The part on top of a measuring machine's column carries the rope wheel between ram and counterweight. Datum: ram axis x = y = 0, column top z = 0.

- Column: x ±25, y from 53 to 102.5. M6 threads at x = ±12, y = 65.5 and 89.5.
- Wheel: radius 27, centre (−25, 0, 12), axle along y, 8 mm. Bearing and spacers are 13 wide together. The 1.5 mm rope leaves downward at x = 0 and −50 and must not jump off when slack.
- A guide bar, 12 square, ends 1 mm below at (−50, −34). It has a 5 mm bore and must be free to grow upward.
- Rubber buffers below: M6 stud at (15, 0); a post with an M6 thread at (−46, 22).

The rope pulls the wheel down with up to 564 N in a crash. The rope is changed in the field. 200 a year.

All of this hangs in front of the column, so the crown is a cantilever: a 20 mm plate of 6061-T6, milled, with its underside first. At the column's front face it is 79 mm wide, and 564 N at 53 mm gives 29,900 / 5,280 mm³ = 5.7 MPa.

The wheel runs in a slot through the plate, 13.4 mm wide, which leaves bearing and spacers 0.4 mm of play. Each end of the slot is 1.2 mm from the rim, less than the rope's thickness, so a slack rope can't slip past.

The axle's hole is reamed from the front, 41 mm deep: through the front cheek and 14.3 mm into the metal behind the slot. An M4 set screw from above holds the axle. To change the rope, the axle is drawn out forward.

A 5 mm pin pressed in at (−50, −34) steers the guide bar's top and lets it slide. The column's screws and the buffer post's screw pass through 6.6 mm holes; the other buffer has an M6 thread.

CAD program (build123d, mm):

```python
"""Crown."""

from functools import cache
from build123d import *

STOCK = 0.5  # what is ground or milled off a seat
BLOCK_H = 28
RAM_W = 50
COLUMN_W = 50
COLUMN_L = 562
COLUMN_PORT = 12
COLUMN_FRONT = RAM_W / 2 + BLOCK_H
COLUMN_Y = COLUMN_FRONT + COLUMN_W / 2 - STOCK
WEIGHT_FRONT = -25
ROPE_X = -50
SHEAVE_Z = 574
SHEAVE_BEARING = (8, 22, 7)
SHEAVE_SLOT = 13.4
SHEAVE_RIM = 2
ROPE_KEEP = 1.2
AXLE_SCREW_Y = 14
GUIDE_W = 12
GUIDE_PIN = 5
ROLLER_SPACER = 3
GUIDE_Y = WEIGHT_FRONT - ROLLER_SPACER - GUIDE_W / 2
CROWN_T, CROWN_FRONT, CROWN_BUFFER = 20, -20, (15, 0)
WEIGHT_BUFFER = (-46, 22)  # the post that holds a buffer over the counterweight
CLEAR = {3: 3.4, 4: 4.5, 5: 5.5, 6: 6.6, 10: 11}
LEAD_IN = 0.5
PRESS = 0.02  # a dowel's tight hole is so much under size
RIGHT = (1, 0, 0)
BACK = (0, 1, 0)
FRONT = (0, -1, 0)
UP = (0, 0, 1)
DOWN = (0, 0, -1)
BOTH = (-1, 1)
CUT = Mode.SUBTRACT


def facing(point, way):
    """A place at point whose z axis points that way."""
    return Location(Plane(point, z_dir=way))


def corners(width, depth, x=0, y=0):
    return [(x + i * width / 2, y + j * depth / 2) for i in BOTH for j in BOTH]


def on_z(points, z):
    return [(x, y, z) for x, y in points]


def outline(points):
    """A sketch through corners (u, v) or (u, v, radius)."""
    if sum(a[0] * b[1] - a[1] * b[0] for a, b in zip(points, [*points[1:], points[0]])) < 0:
        points = points[::-1]
    with BuildSketch() as sketch:
        Polygon(*[p[:2] for p in points], align=None)
        for p in points:
            if p[2:] and p[2]:
                fillet(sketch.vertices().sort_by_distance((*p[:2], 0))[0], p[2])
    return sketch.sketch


def rectangle(u0, u1, v0, v1, r=0):
    return outline([(u0, v0, r), (u1, v0, r), (u1, v1, r), (u0, v1, r)])


def prism(sketch, axis, start, end, mode=Mode.ADD):
    """Extrudes a sketch in (y, z), (x, z) or (x, y) along the axis x, y or z."""
    plane, way = {"x": (Plane.YZ.offset(start), RIGHT), "y": (Plane.XZ.offset(-start), BACK), "z": (Plane.XY.offset(start), UP)}[axis]
    extrude(plane * sketch, amount=end - start, dir=way, mode=mode)


def pegs(points, way, d, length, mode=Mode.ADD):
    with Locations(*[facing(p, way) for p in points]):
        Cylinder(d / 2, length, align=(Align.CENTER, Align.CENTER, Align.MIN), mode=mode)


def holes(points, way, d, depth):
    """Holes in a face that looks that way."""
    pegs(points, -Vector(way), d, depth, CUT)


def countersinks(points, way, d, mouth):
    with Locations(*[facing(p, way) for p in points]):
        Cone(d / 2, mouth / 2, (mouth - d) / 2, align=(Align.CENTER, Align.CENTER, Align.MAX), mode=CUT)


def seats(points, way, d, depth):
    """Reamed or bored holes, H7, with a lead-in."""
    holes(points, way, d, depth)
    countersinks(points, way, d, d + 2 * LEAD_IN)


COLUMN_SCREWS = corners(2 * COLUMN_PORT, 2 * COLUMN_PORT, 0, COLUMN_Y)


@cache
def make_crown():  # caps the column and carries the sheave
    rear, sheave, room, axle = COLUMN_Y + COLUMN_W / 2, ROPE_X / 2, SHEAVE_RIM + ROPE_KEEP - ROPE_X / 2, SHEAVE_Z - COLUMN_L
    with BuildPart() as crown:
        prism(outline([(ROPE_X - 12, GUIDE_Y - 10, 4), (ROPE_X + 12, GUIDE_Y - 10, 4), (ROPE_X + 12, CROWN_FRONT, 7), (32, CROWN_FRONT, 4), (32, rear, 4), (-25, rear, 4), (ROPE_X - 12, 20, 10)]), "z", 0, CROWN_T)
        prism(rectangle(sheave - room, sheave + room, -SHEAVE_SLOT / 2, SHEAVE_SLOT / 2, 4.5), "z", 0, CROWN_T, CUT)
        holes(on_z(COLUMN_SCREWS + [WEIGHT_BUFFER], CROWN_T), UP, CLEAR[6], CROWN_T)
        seats([(ROPE_X, GUIDE_Y, 0)], DOWN, GUIDE_PIN - PRESS, CROWN_T)
        holes([(*CROWN_BUFFER, 0)], DOWN, 6, CROWN_T)
        seats([(sheave, CROWN_FRONT, axle)], FRONT, SHEAVE_BEARING[0], 41)
        holes([(sheave, AXLE_SCREW_Y, CROWN_T)], UP, 4, CROWN_T - axle)  # a set screw holds the axle
    return crown.part


result = make_crown()
```
